Two sliding rods in a spray gun, one in paint and thinner, the other in air at 2.5 bar, each need a seal on a ground 3 mm diameter, and one part should serve both, making 16,000 a year. Measured from its flat back, it lies in a 7.2 mm bore and faces a 60 degree metal cone whose mouth is 4.54 mm across at 1.2 mm and which narrows to 3.2 mm or less at the rod; a spring closes the two with 21 N, and 0.4 mm of that closing should be kept for wear. In the air position the back must also seal on a flat floor with a 4 mm hole in it, and the rods slide up to 10 mm at each pull of the trigger.

PTFE stands both thinner and dry sliding, and a ring this simple is turned from 8 mm bar.

The bore is reamed to 2.97 mm, 0.03 mm tight on the rod, so it seals before the spring does anything. The nose is a 60 degree cone from 5 mm down to 3.4 mm. Pressed into the metal cone, it is squeezed inwards on the rod, and goes on closing as the lip wears. The flange behind it is 0.8 mm thick, which leaves a 0.4 mm gap to the metal cone's mouth as the wear allowance.

The flange is 6.9 mm across in the 7.2 mm bore, so the rod centres the ring and not the bore. Its flat back covers the 4 mm hole with 1.45 mm of land all round, which makes the second seal in the air position.

The model, in CadQuery:

```python
"""Packing. Tight on its rod; the spring wedges its lip into a cone, which closes it further as it wears."""

from math import radians, tan
import cadquery as cq

ROD_D = 3
PACKING_D = 6.9
PACKING_L = 0.8
PACKING_FIT = 0.03
CONE_D = 5
LIP_D = 3.4
CONE_ANGLE = 60
WEDGE = 2 * tan(radians(CONE_ANGLE / 2))  # the nose's cone: change in diameter per mm of length

d, end = ROD_D - PACKING_FIT, PACKING_L + (CONE_D - LIP_D) / WEDGE

packing = (
    cq.Workplane("XZ")
    .polyline([
        (d / 2, 0),
        (PACKING_D / 2, 0),
        (PACKING_D / 2, PACKING_L),
        (CONE_D / 2, PACKING_L),
        (LIP_D / 2, end),
        (d / 2, end),
    ])
    .close()
    .revolve(360, (0, 0, 0), (0, 1, 0))
)

result = packing
```
